A flat steel frame forms the right side of a bench slide stainer, and a cover has to hide it. Millimetres from the machine's centre (x), front face (y) and bench (z).

- The frame's outer face is x 513. It has M4 threads at y 80/180, z 227, and at y 480, z 267, reached from outside.
- An M5 screw head, 9.5 wide and 2.8 high, stands on the frame at y 520, z 345.
- The water inlet's hexagon, 19 across flats, reaches out to x 532 at y 350, z 70.5. A spanner must grip it with the cover on.
- The front corner panel ends at y 12; the rear wall starts at y 566.
- The hood's side, x 514 to 520, shuts 1 mm above a line from y 12, z 308 to y 566, z 480.
- The case's styling step continues here: outer face x 525 up to z 178, x 522 from z 183, with a concave arc of 6 mm radius between.
- Lower edge: z 30.
- 200 a year.

This is a large, nearly flat piece that carries no load, needed 200 times a year. Routed and painted ABS plate suits it better than a moulding, whose tool would be large.

The plate is 12 mm thick below the styling step and 9 mm above. The cover runs from y 12 to y 565.5, leaving a 0.5 mm joint at the rear wall. Its top edge slopes at about 17 degrees along the hood's line. At 9 mm wide, from x 513 to 522, that edge lies under the full thickness of the hood's side.

The inlet's hexagon measures 21.9 mm over its corners, so a 23 mm hole clears it by 0.5 mm all round. The hexagon stands 7 mm proud of the cover, where a spanner can hold it.

On the inside, a blind recess 12 mm wide and 4 mm deep makes room for the M5 screw's head, so the cover lies flat on the frame. Three plain 4.5 mm holes take the M4 screws.

The model, in build123d:

```python
"""Right cover."""

import math
from build123d import *

X, Y, Z, CUT = Vector(1, 0, 0), Vector(0, 1, 0), Vector(0, 0, 1), Mode.SUBTRACT
SIDES = (-1, 1)
HALF, BACK, TOP, SKIRT = 525, 610, 582, 30  # fingers and a spanner pass under the skirt
PANEL, INSET, COVE, STEP_Z, SEAM = 12, 3, 6, 178, 0.5  # the styling step is a cove
COVE_Z = STEP_Z + math.sqrt(COVE ** 2 - (COVE - INSET) ** 2)
SILL_Z = 287
SILL_TOP = 308
WALL_Y, SLOPE_TOP = 566, 480
STEEL, THIN, LEG = 2, 1.5, 3  # sheet thicknesses; each bend has an inner radius of one thickness
BASE_Z = 36
RIM_Z = 106
UPPER_X, FRAME_X = HALF - INSET, HALF - PANEL - STEEL  # the side covers above the step, inner face of the side frames
BEZEL_X = -63
BEZEL_TOP = 240
BEZEL_GAP = 5
WINDOW_W = 220
WINDOW_Z = 139
TILT_AT = (PANEL + 4, BEZEL_TOP + BEZEL_GAP / 2)
TILT_X = [BEZEL_X + s * 140 for s in SIDES]
PITCH, ROW_PITCH = 66.5, 146
COLUMNS = [-402 + k * PITCH for k in range(12)]
ROWS = [125 + k * ROW_PITCH for k in range(3)]
LOAD = COLUMNS[:2]
UNLOAD = COLUMNS[9:]
WASH = COLUMNS[7:]
DECK_Z = 113
DECK_HALF = 71
TANK_H = 110
PAN_Y = (ROWS[0] - 69.5, ROWS[0] + 69.5)
PAN_TOP = 132
RACK_Z = 139
WIRE = 1.6
HANGER_RISE = 20
V_SEAT = WIRE / 2 * math.sqrt(2)  # the wire's middle above the root of a V
EAR_Z = DECK_Z + TANK_H + V_SEAT - RACK_Z
DRAWERS = {"load": (sum(LOAD) / 2, PITCH + 8.75), "unload": (sum(UNLOAD) / 3, 1.5 * PITCH + 8.75)}
SLIDE_WALLS = [(x + s * half, s) for x, half in DRAWERS.values() for s in SIDES]  # inner face, and the way out
FRONT_T = 28
RUNNER_T = 10
RUNNER_Y = 34
RUNNER_Z = 61
DRAWER_SENSOR_Y = 180
BASIN_Y = (ROWS[0] + DECK_HALF, 492)
BASIN_Z = 84.5
SPLASH = (25, 250)
MANIFOLD = 25
DRAIN_AT = (-380, 440)
DRAIN_Z = 62
SEAL_T = 1.5
WATER_Z = BASIN_Z - SEAL_T - MANIFOLD / 2
INLET_Y = 350
HOSE_X = (420, 480)
VALVE_AT = Vector(HOSE_X[1], 250, WATER_Z)
HOOK_X, HOOK_Y = COLUMNS[0], ROWS[2]
ARM_X = HOOK_X + 105  # outer face of the arm cover
X_RANGE, Y_RANGE, Z_RANGE = (-6, 752), (-295, 3), (-123, 2)
RAIL_H = 13
CARRIAGE_L = 35
ANGLE_T = 6
FRONT_BEAM_Y = (9, 49)
REAR_BEAM_TOP = 270
FRONT_BEAM_TOP, FRONT_RAIL_Y, REAR_RAIL_Y = SILL_Z + ANGLE_T, 40, 502
FRONT_CAR, REAR_CARS = [ARM_X - 24], [ARM_X - 55, ARM_X - 5]
X_BELT_Y, X_MOTOR, X_IDLER, X_TEETH = 532, -450, 483, 36
Y_BELT_Z, Y_MOTOR, Y_IDLER, Y_TEETH, Y_SPACER = 388, 520, 50, 20, 25
ARM_Y = (23, 551)
ARM_Z = (340, 410)
ARM_T = 12
ARM_FACE, Y_RAIL_Z, Y_CAR = ARM_X - THIN - ARM_T, 355, HOOK_Y + 8
HEAD_T = 8
HEAD_Y = (HOOK_Y - 5, HOOK_Y + 50)
HEAD_BACK = ARM_FACE - RAIL_H
HEAD_FACE, Z_RAIL_Y, Z_CAR = HEAD_BACK - HEAD_T, HOOK_Y + 33, 460
TOWER_W = 86
TOWER_Y = HOOK_Y - 82
BLOCK_T = 30
MODULE = 1
PINION_TEETH = 24
HOOK_FACE = HEAD_FACE - RAIL_H - BLOCK_T
GEAR_RACK_H = 12
GEAR_RACK_Z = (367, 507)
GEAR_Y = HOOK_Y + 9
PINION_Z = 375
PITCH_LINE = HOOK_FACE + GEAR_RACK_H - MODULE
PINION_X, Z_MOTOR_Y = PITCH_LINE + MODULE * PINION_TEETH / 2, HEAD_Y[0] - STEEL
CARRY = 117  # lift of a rack in transit
HOOK_V = RACK_Z + EAR_Z + HANGER_RISE + CARRY - V_SEAT
FORK_Z = (RACK_Z + CARRY, RACK_Z + CARRY + 12, HOOK_V + 9, HOOK_V + 23)
CLAMP_X = ARM_X - 30
CLAMP_SCREWS = 15
X_CHAIN = dict(at=(30, 534, BASE_Z), end=ARM_X - 30, high=15, wide=24, r=38)
Y_CHAIN = dict(at=(ARM_X - 9, 230, ARM_Z[1]), end=HOOK_Y - 45, high=10, wide=12, r=15)
HOOD_T = 5
HOOD_R = 170
HOOD_LEAN = 3
HOOD_NOSE = -5
HOOD_CENTRE = (HOOD_NOSE + HOOD_R, TOP - HOOD_R)
LEAN = Vector(0, -math.sin(math.radians(HOOD_LEAN)), math.cos(math.radians(HOOD_LEAN)))  # up the hood's front
OUT = X.cross(LEAN)
KNEE = Vector(0, *HOOD_CENTRE) + OUT * HOOD_R  # where the straight front meets the curve
HANDLE_AT = KNEE - LEAN * 49
HANDLE_L = 96
HINGE_AT = (WALL_Y - 0.5, TOP + 4)
HINGE_X = (-400, 0, 400)
STRUT_FOOT = (520, 345)
FLAG_AT = (474, 517)
BAY_Y = WALL_Y + STEEL
SUPPLY_AT = (-290, 215)
BOARD_AT = (-30, 190)
FAN_AT = (280, 335)
BOARD_T = 1.6
STANDOFF = 6
BOARD_POSTS = [*[(85 * i, 45 * j) for i in SIDES for j in SIDES], (7, -34)]  # the fifth carries the sockets
FAN_T = 25
FAN_HOLES = 105
FAN_POST = 16
FILTER_AT = (FAN_AT[0], 192)
FILTER = (320, 150, 25)
SENSOR_HOLE = (146, 92)


def place(at, z=Z, x=None):
    return Plane(at, x_dir=x, z_dir=z).location


def grid(at, u, v):
    return [Vector(at) + u * (i / 2) + v * (j / 2) for i in SIDES for j in SIDES]


def guide(cars, along, up, travel, pitch):
    first, last = Vector(cars[0]) + along * travel[0], Vector(cars[-1]) + along * travel[1]
    return dict(at=(first + last) / 2, along=along, up=up, length=(last - first).length + CARRIAGE_L - 1, cars=[Vector(c) for c in cars], pitch=pitch)


def rail_holes(g):
    count = int((g["length"] - 16) // g["pitch"])
    return [g["at"] + g["along"] * g["pitch"] * (k - count / 2) for k in range(count + 1)]


GUIDES = {"Front rail": guide([(x, FRONT_RAIL_Y, FRONT_BEAM_TOP) for x in FRONT_CAR], X, Z, X_RANGE, 75),
          "Rear rail": guide([(x, REAR_RAIL_Y, REAR_BEAM_TOP) for x in REAR_CARS], X, Z, X_RANGE, 75),
          "Arm rail": guide([(ARM_FACE, Y_CAR, Y_RAIL_Z)], Y, -X, Y_RANGE, 75),
          "Lift rail": guide([(HEAD_FACE, Z_RAIL_Y, Z_CAR)], Z, -X, Z_RANGE, 25)}
IDLERS = [place((X_IDLER, X_BELT_Y, REAR_BEAM_TOP), Z, -X), place((ARM_FACE, Y_IDLER, Y_BELT_Z), -X, Y)]
CLAMPS = [place((CLAMP_X, X_BELT_Y - X_TEETH / math.pi, REAR_BEAM_TOP + RAIL_H), -Z, -X), place((HEAD_BACK, Y_CAR, Y_BELT_Z - Y_TEETH / math.pi), X, Y)]
MOTORS = [place((X_MOTOR, X_BELT_Y, REAR_BEAM_TOP - ANGLE_T), Z, -Y), place((ARM_FACE - Y_SPACER, Y_MOTOR, Y_BELT_Z), X, -Y), place((PINION_X, Z_MOTOR_Y, PINION_Z), Y, X)]
AIM, PERCH = Vector(0, 1, -1).normalized(), Vector(0, 44.5, SILL_Z - 2 * THIN)  # the axis of the brackets' bend
PERCHES, SENSOR_AT = LOAD + UNLOAD, PERCH + AIM * 2 * THIN + AIM.cross(X) * 10
SENSORS = {**{f"rack {k + 1}": place(SENSOR_AT + X * x, AIM, X if x < 0 else -X) for k, x in enumerate(PERCHES)},
           "load": place((SLIDE_WALLS[1][0], DRAWER_SENSOR_Y, SENSOR_HOLE[1]), -X, -Y), "unload": place((SLIDE_WALLS[2][0], DRAWER_SENSOR_Y, SENSOR_HOLE[1]), X, -Y),
           "x home": place((ARM_X - 78, X_BELT_Y, REAR_BEAM_TOP), Z, -X), "y home": place((ARM_FACE, HEAD_Y[1] - 1, ARM_Z[1] - 6), -X, Y),
           "z home": place((HEAD_FACE, GEAR_Y - 2, GEAR_RACK_Z[1] - 7), -X, -Y), "hood": place((FLAG_AT[0], WALL_Y, FLAG_AT[1]), -Y, -X)}


def on(location, *points):
    return [(location * Pos(p)).position for p in points]


def seats(name, grip):
    g = GUIDES[name]
    return [p for c in g["cars"] for p in grid(c + g["up"] * (RAIL_H + grip), g["along"] * 15, g["along"].cross(g["up"]) * 20)]


def motor_holes(k, grip):
    return on(MOTORS[k], *grid((0, 0, grip), X * 31, Y * 31))  # NEMA 17


def fix(kind, d, length, way, points):
    """Like screws: each has its head's seat at a point, and its head toward way."""
    return [(f"{kind} screw M{d}x{length}" if kind != "Tapping" else f"Tapping screw {d}x{length}", d, length, Vector(way), Vector(p)) for p in points]


def sensor_screws(*names):
    return [s for n in names for s in fix("Cap", 3, 8 if "rack" in n else 10, Plane(SENSORS[n]).z_dir, on(SENSORS[n], (-6, 0, 4.8)))]


FLANGE_Z, POST_Y = BASE_Z + STEEL, PANEL + STEEL
SCREWS = {
    "frames": fix("Button", 4, 6, Z, [(s * 498, y, FLANGE_Z) for s in SIDES for y in (50, 300, 545)]),
    "slide walls": fix("Button", 4, 6, Z, [(x + s * 15, y, FLANGE_Z) for x, s in SLIDE_WALLS for y in (70, 460)]),
    "pan": fix("Button", 4, 6, Y, [(x + s * 15, PAN_Y[0] + THIN, PAN_TOP + 13) for x, s in SLIDE_WALLS[1:3]]),
    "basin": fix("Button", 4, 8, -Y, [(x + PITCH / 2, BASIN_Y[1] - THIN, SPLASH[1] - 10) for x in WASH[::3]]),
    "drain": fix("Button", 4, 8, Y, [(DRAIN_AT[0] + s * 24, BACK + STEEL, DRAIN_Z) for s in SIDES]),
    "valve": fix("Button", 4, 6, Z, [(VALVE_AT.X - 25, VALVE_AT.Y + s * 15, FLANGE_Z) for s in SIDES]),
    "front beam": fix("Button", 4, 10, Z, [(s * 494, y, FRONT_BEAM_TOP) for s in SIDES for y in (26, 41)]),
    "rear beam": fix("Button", 4, 10, Z, [(s * 499, y, REAR_BEAM_TOP) for s in SIDES for y in (514, 540)]),
    **{name: fix("Cap", 3, 8, g["up"], [p + g["up"] * 3.5 for p in rail_holes(g)]) for name, g in GUIDES.items()},
    "front foot": fix("Button", 3, 6, Z, seats("Front rail", LEG)),
    "rear foot": fix("Button", 3, 6, Z, seats("Rear rail", LEG)),
    "head": fix("Cap", 3, 12, -X, seats("Arm rail", HEAD_T + 1)),
    "hook": fix("Cap", 3, 35, -X, seats("Lift rail", BLOCK_T + STEEL)),
    "x motor": fix("Button", 3, 10, Z, motor_holes(0, ANGLE_T)),
    "y motor": fix("Countersunk", 3, 40, X, motor_holes(1, Y_SPACER + ARM_T)),
    "z motor": fix("Button", 3, 6, Y, motor_holes(2, STEEL)),
    "x idler": fix("Button", 4, 8, Z, on(IDLERS[0], (22, 0, LEG), (32, 0, LEG))),
    "y idler": fix("Button", 4, 8, -X, on(IDLERS[1], (22, 0, LEG), (32, 0, LEG))),
    "x clamp": fix("Tapping", 2.9, 9.5, Z, on(CLAMPS[0], *[(s * CLAMP_SCREWS / 2, 5.5, -LEG) for s in SIDES])),
    "y clamp": fix("Tapping", 2.9, 16, -X, on(CLAMPS[1], *[(s * CLAMP_SCREWS / 2, 5.5, -HEAD_T) for s in SIDES])),
    "legs": [s for y, way in zip(ARM_Y, (-Y, Y)) for s in fix("Button", 4, 12, way, [Vector(ARM_FACE + ARM_T / 2, y, z) + way * LEG for z in (350, 400)])],
    "arm cover": fix("Button", 3, 6, X, [(ARM_X, y, z) for y, z in ((33, 388), (60, 364), (335, 404), (335, 368), (524, 377), (543, 390))]),
    "carrier": fix("Button", 3, 6, Y, [(X_CHAIN["end"] + s * 10, ARM_Y[1] + LEG + STEEL, 310) for s in SIDES]),
    "lift bracket": fix("Button", 3, 10, -Y, [(HEAD_BACK - HEAD_T / 2, Z_MOTOR_Y, z) for z in (333, 417)]),
    "guide": fix("Button", 3, 8, Y, [(HEAD_BACK - HEAD_T / 2, HEAD_Y[1] + STEEL, z) for z in (FORK_Z[3] - 58, FORK_Z[3] - 8)]),
    "gear rack": fix("Button", 3, 6, -X, [(HOOK_FACE - STEEL, GEAR_Y, z) for z in (380, 436, 492)]),
    "tower": fix("Button", 3, 8, Y, [(HEAD_BACK - HEAD_T / 2, HEAD_Y[1] + THIN, z) for z in (492, 508)]),
    "cheeks": fix("Button", 3, 5, -Y, [(ARM_X - TOWER_W / 2 + s * 28, TOWER_Y, z) for s in SIDES for z in (468, 492)]),
    "x chain": fix("Button", 3, 6, Z, [Vector(X_CHAIN["at"]) + (-12, 0, 2)]),
    "y chain": fix("Button", 3, 6, Z, [Vector(Y_CHAIN["at"]) + (0, 12, 2)]),
    "perches": fix("Button", 3, 6, -Z, [(x + s * 15.5, 35, SILL_Z - THIN) for x in PERCHES for s in SIDES]),
    "rack sensors": sensor_screws(*list(SENSORS)[:5]), "drawer sensors": sensor_screws("load", "unload"),
    **{name: sensor_screws(name) for name in ("x home", "y home", "z home", "hood")},
    "sill": fix("Button", 3, 6, Z, [(x, FRONT_BEAM_Y[0] + ANGLE_T / 2, SILL_TOP) for x in (-480, -160, 160, 480)]),
    "posts": fix("Button", 4, 8, Y, [(x + s * 15, POST_Y, z) for x, s in SLIDE_WALLS for z in (80, 240)]),
    "corners": fix("Button", 4, 8, Y, [(s * 498, POST_Y, z) for s in SIDES for z in (80, 240)]),
    "tilt fixed": fix("Button", 4, 8, Y, [(x + s * 12, POST_Y, TILT_AT[1] + 13) for x in TILT_X for s in SIDES]),
    "tilt leaves": fix("Button", 4, 8, Y, [(x + s * 12, POST_Y, TILT_AT[1] - 13) for x in TILT_X for s in SIDES]),
    "screen": fix("Button", 4, 8, Y, grid((BEZEL_X, POST_Y, WINDOW_Z), X * (WINDOW_W + 30), Z * 110)),
    **{f"{name} front": fix("Button", 4, 8, Y, grid((x, FRONT_T + STEEL, 177), X * (2 * half - 60), Z * 54)) for name, (x, half) in DRAWERS.items()},
    **{f"{name} strike": fix("Tapping", 2.9, 9.5, Y, [(x + s * 12, FRONT_T + 1.2, BASE_Z + 8) for s in SIDES]) for name, (x, half) in DRAWERS.items()},
    **{f"{name} tray": [c for s in SIDES for c in fix("Button", 4, 5, -X * s, [(x + s * (half - RUNNER_T - STEEL), RUNNER_Y + y, RUNNER_Z) for y in (35, 265)])] for name, (x, half) in DRAWERS.items()},
    "runners": [c for x, s in SLIDE_WALLS for c in fix("Button", 4, 5, X * s, [(x + s * STEEL, RUNNER_Y + y, RUNNER_Z) for y in (60, 280)])],
    "catches": fix("Button", 3, 8, Z, [(x + s * 12, FRONT_T + 10, BASE_Z + 3) for x, half in DRAWERS.values() for s in SIDES]),
    "wall": fix("Button", 4, 6, Y, [(s * 498, BAY_Y, z) for s in SIDES for z in (125, 275, 420)]),
    "supply": fix("Button", 4, 5, -Y, grid((SUPPLY_AT[0], WALL_Y, SUPPLY_AT[1]), X * 150, Z * 50)),
    "board": fix("Button", 3, 6, Y, [(BOARD_AT[0] - x, BAY_Y + STANDOFF + BOARD_T, BOARD_AT[1] + y) for x, y in BOARD_POSTS]),
    "filter box": fix("Button", 4, 6, Y, grid((FILTER_AT[0], BAY_Y + THIN, FILTER_AT[1] - 12), X * (FILTER[0] + 16), Z * 110)),
    "fan": fix("Countersunk", 4, 35, Y, grid((FAN_AT[0], BAY_Y + FAN_POST + FAN_T, FAN_AT[1]), X * FAN_HOLES, Z * FAN_HOLES)),
    "rear panel": fix("Button", 4, 6, Y, [(x, BACK + THIN, z) for z in (RIM_Z - 9, TOP - 13) for x in (-490, -160, 160, 490)]),
    "door": fix("Button", 3, 5, Y, grid((FILTER_AT[0], BACK + 2 * THIN, FILTER_AT[1]), X * (FILTER[0] + 18), Z * 100)),
    "covers": [c for s in SIDES for c in fix("Button", 4, 14, X * s, [(s * UPPER_X, y, z) for y, z in ((80, 227), (180, 227), (480, 267))])],
    "hood leaves": fix("Button", 4, 12, Z, [(x + s * 16, HINGE_AT[0] - 21, TOP + STEEL) for x in HINGE_X for s in SIDES]),
    "wall leaves": fix("Button", 4, 6, Z, [(x + s * 16, HINGE_AT[0] + 21, TOP + STEEL) for x in HINGE_X for s in SIDES]),
    "struts": [c for s in SIDES for c in fix("Button", 5, 8, X * s, [(s * (FRAME_X + STEEL), *STRUT_FOOT)])],
    "handle": fix("Button", 4, 12, -OUT, [HANDLE_AT - OUT * (HOOD_T + 0.8) + X * (s * HANDLE_L / 2) for s in SIDES]),
}
CLEARANCE = {2.9: 3.4, 3: 3.4, 4: 4.5, 5: 5.5}
SINK = 2.24


def prism(axis, span, corners, mode=Mode.ADD):
    """An outline on the two other axes, drawn along axis; a corner's third number is its radius."""
    plane = {"x": Plane.YZ.offset(span[0]), "y": Plane.XZ.offset(-span[0]), "z": Plane.XY.offset(span[0])}[axis]
    with BuildSketch(plane) as outline:
        Polygon(*[c[:2] for c in corners], align=None)
        for u, v, r in [c for c in corners if len(c) == 3]:
            fillet(outline.vertices().sort_by_distance((u, v))[0], r)
    extrude(outline.sketch, span[1] - span[0], dir={"x": X, "y": Y, "z": Z}[axis], mode=mode)


def rods(points, way, d, length, mode=Mode.ADD):
    with Locations(*[place(p, way) for p in points]):
        Cylinder(d / 2, length, align=(Align.CENTER, Align.CENTER, Align.MIN), mode=mode)


def holes(keys, tool, shift=(0, 0, 0), mode=CUT):
    add([place(at - shift, way) * tool(name, d, length) for key in keys for name, d, length, way, at in SCREWS[key]], mode=mode)


def pin(d, length, top=0):
    return Solid.make_cylinder(d / 2, length, Plane((0, 0, top - length)))


def clear(*keys, shift=(0, 0, 0)):
    sunk = lambda d: pin(CLEARANCE[d], 20) + Solid.make_cone(0, SINK * d / 2, SINK * d / 2, Plane((0, 0, -SINK * d / 2)))
    holes(keys, lambda name, d, length: sunk(d) if "Countersunk" in name else pin(CLEARANCE[d], length + 1), shift)


def points(key):
    return [s[4] for s in SCREWS[key]]


def styled(plane, top, thick=PANEL):
    """The panels' section on a plane whose x runs inward from the outer face."""
    with BuildSketch(plane) as section:
        with BuildLine():
            Polyline((INSET, COVE_Z), (INSET, top), (thick, top), (thick, SKIRT), (0, SKIRT), (0, STEP_Z))
            RadiusArc((0, STEP_Z), (INSET, COVE_Z), -COVE)
        make_face()
    return section.sketch


s = 1

with BuildPart() as cover:
    extrude(styled(Plane((s * HALF, PANEL, 0), x_dir=-X * s, z_dir=Y * s), TOP), WALL_Y - SEAM - PANEL, dir=Y)
    prism("x", (0, s * HALF), [(PANEL, SILL_TOP), (WALL_Y, SLOPE_TOP), (WALL_Y, TOP), (PANEL, TOP)], CUT)
    if s > 0:
        rods([(HALF, INLET_Y, WATER_Z)], -X, 23, PANEL, CUT)
    rods(points("struts"), X * s, 12, 4, CUT)  # room for the screw's head
    clear("covers")

result = cover.part
```
